Wire at up to 60 V and 110 °C must be kept off the iron at the front half of a motor's stator, and guided there as it is wound. The 54.5 mm stack has eight slots at 45 degrees, between pole necks 5.5 mm wide, with pole shoes ending 19.1 mm and the yoke beginning 25 mm from the axis and 2.2 mm mouths for the winding needle; a second insulator comes from the other end, each pole takes four layers of 0.88 mm wire, and the wire between one phase's coils crosses over at this end. The cover leaves an octagonal room 6.5 mm deep, 26.4 mm to its flats and narrowing to 26 mm, round a hub of 18.3 mm radius; 50,000 are needed yearly, on machines that don't fill deep walls under 0.85 mm.

PA6 V0 is tough enough for a push fit and resists flame; its life at 110 °C is to be tested. Eight liners reach 27 mm into the slots, just short of half the stack. Their walls are 0.85 mm, the least that fills, and they lean 0.5 degrees so that they leave the mould. They are slit along the slot mouths, which lets the needle through and lets them give with only 0.03 mm of play.

On the stator's face, a rim 4.8 mm high surrounds the coil ends, and lips of the same height, 18.4 mm from the axis, keep them out of the bore. Saddles 1.2 mm high carry the first layer over the poles' edges.

Eight pins, 5.4 mm high, stand at the corners. Between them and the rim is a 1.15 mm lane for the crossovers, clear of the coils. The pins are rounded behind to 1.2 mm, the wire's bend, and stay 1.1 mm below the cover's floor.

The part in FreeCAD (millimetres):

```python
"""Front insulator."""

import math
import FreeCAD as App
import Part
from FreeCAD import Vector

EDGE = 0.3  # radius of small corners
POLES = 8
POLE_ANGLE = 360 / POLES
NECK_W = 5.5
YOKE_AT = 25  # axis to the inside of the yoke
SHOE_AT = 19.1  # axis to the back of the pole shoes
MOUTH_W = 2.2  # opening between two shoes
CAST_R = 1
WALL = 0.85
LINER_PLAY = 0.03  # a push fit: the liners are slit along their mouths, and give
LINER_L = 27
LINER_DRAFT = 0.5
LINER_CORNER_AT = 24.65  # the liners cut across the slots' outer corners, under the pins
RIM_AT, RIM_H = 25.1, 4.8  # the wall round the coil ends
LIP_AT, LIP_W, LIP_H = 18.4, 10, 4.8  # keeps a coil end out of the bore
SADDLE_W, SADDLE_H = 6.3, 1.2  # carries the first layer over the pole's edges
PIN_AT, PIN_W, PIN_H = 24.7, 2.8, 5.4  # guides the crossovers: axis to its inner face, width and height
LANE_W = 1.15  # between a pin and the rim
ROW_PITCH = 0.9  # class F enamel of grade 2 makes the wire 0.884 at most
ROWS = 4
FIRST_OUT = 23.4
WIRE_R = 1.2  # bends of the first layer and of the wire between coils


def tan(angle):
    return math.tan(math.radians(angle))


def polar(shape, start=0):
    """Copies of a shape about the axis, one for each pole."""
    return [shape.rotated(Vector(0, 0, 0), Vector(0, 0, 1), start + i * POLE_ANGLE) for i in range(POLES)]


def rounded_outline(corners, z):
    """A closed wire at height z, with corners of (x, y, radius)."""
    points = [Vector(x, y, z) for x, y, _ in corners]
    arcs = []
    for i, point in enumerate(points):
        radius = corners[i][2]
        before = (points[i - 1] - point).normalize()
        after = (points[(i + 1) % len(points)] - point).normalize()
        half = before.getAngle(after) / 2
        middle = (before + after).normalize()
        reach = radius / math.tan(half)
        arcs.append(Part.Arc(point + before * reach, point + middle * (radius / math.sin(half) - radius), point + after * reach))
    edges = []
    for i, arc in enumerate(arcs):
        following = arcs[(i + 1) % len(arcs)]
        edges += [arc.toShape(), Part.LineSegment(arc.EndPoint, following.StartPoint).toShape()]
    return Part.Wire(edges)


def octagon(reach, radius, z):
    """An octagon with a flat behind each pole, reach from the axis."""
    corner_at = reach / math.cos(math.radians(POLE_ANGLE / 2))
    angles = [math.radians(POLE_ANGLE * (i + 0.5)) for i in range(POLES)]
    return rounded_outline([(corner_at * math.cos(a), corner_at * math.sin(a), radius) for a in angles], z)


def slot_corners(inset=0):
    """One half of a winding slot that lies along x, drawn in by inset: at the shoe, at the yoke, and the outer corner."""
    neck, yoke, shoe, half = NECK_W / 2 + inset, YOKE_AT - inset, SHOE_AT + inset, POLE_ANGLE / 2
    at_yoke = App.Rotation(Vector(0, 0, 1), half).multVec(Vector(yoke, -neck, 0))
    return [(shoe, at_yoke.y - (at_yoke.x - shoe) * tan(half)), (at_yoke.x, at_yoke.y), (yoke / math.cos(math.radians(half)), 0)]


def liner_section(wall, z):
    """A liner's outside (wall = 0) or inside at height z, along x."""
    lean = -z * tan(LINER_DRAFT)
    at_shoe, at_yoke, apex = slot_corners(LINER_PLAY + wall + lean)
    back = LINER_CORNER_AT + WALL - wall - lean
    radius = WALL + EDGE - wall
    side = [(*at_shoe, radius), (*at_yoke, radius), (back, (apex[0] - back) / tan(POLE_ANGLE / 2), radius)]
    return rounded_outline([*side, *[(x, -y, r) for x, y, r in reversed(side)]], z)


def liner_body():
    return Part.makeLoft([liner_section(0, 0), liner_section(0, -LINER_L)], True, True)


def mouth_section(z):
    lean = (WALL - z) * tan(LINER_DRAFT)
    near, far = SHOE_AT - 2 + lean, SHOE_AT + 2 - lean
    half = MOUTH_W / 2 + LINER_L * tan(LINER_DRAFT) - lean
    return Part.makePolygon([Vector(near, -half, z), Vector(far, -half, z), Vector(far, half, z), Vector(near, half, z), Vector(near, -half, z)])


def liner_room():
    """The room for the wire in one liner, and its mouth, through which the winding needle runs."""
    room = Part.makeLoft([liner_section(WALL, WALL), liner_section(WALL, -LINER_L)], True, True)
    mouth = Part.makeLoft([mouth_section(WALL), mouth_section(-LINER_L)], True, True)
    return room.fuse(mouth)


def insulator_lip():
    """A lip on x, that reaches into the bore until the bore is cut."""
    start, height = LIP_AT - 2, LIP_H + 1
    foot, top = LIP_W / 2, LIP_W / 2 - height / tan(70)
    profile = Part.makePolygon([Vector(start, -foot, 0), Vector(start, foot, 0), Vector(start, top, height), Vector(start, -top, height), Vector(start, -foot, 0)])
    block = Part.Face(profile).extrude(Vector(YOKE_AT - start, 0, 0))
    back = Part.makeCone(LIP_AT + WALL + LIP_H * tan(1), LIP_AT + WALL + LIP_H * tan(0.5), LIP_H)
    back.rotate(Vector(0, 0, 0), Vector(0, 0, 1), 180)  # keeps the cone's seam out of the lip
    return back.common(block)


def rim_room():
    """The room for the coil ends, inside the rim."""
    lean = (RIM_H - WALL) * tan(LINER_DRAFT)
    room = Part.makeLoft([octagon(RIM_AT, CAST_R, RIM_H), octagon(RIM_AT - lean, CAST_R - lean, WALL)], True, True)
    return room.makeFillet(EDGE, [e for e in room.Edges if e.CenterOfMass.z < WALL + 0.01])


def saddle_section(z):
    """A saddle on x, at height z."""
    lean = (z - WALL) * tan(10)
    middle = FIRST_OUT - (ROWS - 1) * ROW_PITCH / 2
    depth, half, radius = ROWS * ROW_PITCH / 2 - lean, SADDLE_W / 2 - lean, EDGE - lean
    return rounded_outline([(middle + x * depth, y * half, radius) for x, y in ((-1, -1), (1, -1), (1, 1), (-1, 1))], z)


def insulator_saddle():
    return Part.makeLoft([saddle_section(WALL), saddle_section(SADDLE_H)], True, True)


def pin_section(z):
    """A pin on x, at z above its foot: flat toward the slot, and shaped behind to the bend of the crossovers."""
    lean = z * tan(LINER_DRAFT)
    back, half = (RIM_AT - LANE_W - lean) / math.cos(math.radians(POLE_ANGLE / 2)), PIN_W / 2 - lean
    side = [(PIN_AT + lean, half, EDGE - lean), (back - half * tan(POLE_ANGLE / 2), half, EDGE - lean)]
    return rounded_outline([*side, (back, 0, WIRE_R), *[(x, -y, r) for x, y, r in reversed(side)]], WALL + z)


def insulator_pin():
    return Part.makeLoft([pin_section(0), pin_section(PIN_H - WALL)], True, True)


lean = RIM_H * tan(LINER_DRAFT)
part = Part.makeLoft([octagon(RIM_AT + WALL + lean, WALL + CAST_R + 0, 0), octagon(RIM_AT + WALL, WALL + CAST_R - lean, RIM_H)], True, True)
part = part.cut(rim_room())
part = part.multiFuse([
    *polar(liner_body(), POLE_ANGLE / 2),
    *polar(insulator_lip()),
    *polar(insulator_saddle()),
    *polar(insulator_pin(), POLE_ANGLE / 2),
]).removeSplitter()
for room in polar(liner_room(), POLE_ANGLE / 2):
    part = part.cut(room)

bore = Part.makeCone(LIP_AT, LIP_AT + LIP_H * tan(0.5), LIP_H)
bore.rotate(Vector(0, 0, 0), Vector(0, 0, 1), POLE_ANGLE / 2)  # puts the cone's seam in a mouth
part = part.cut(bore)

result = part
Part.show(result)
```
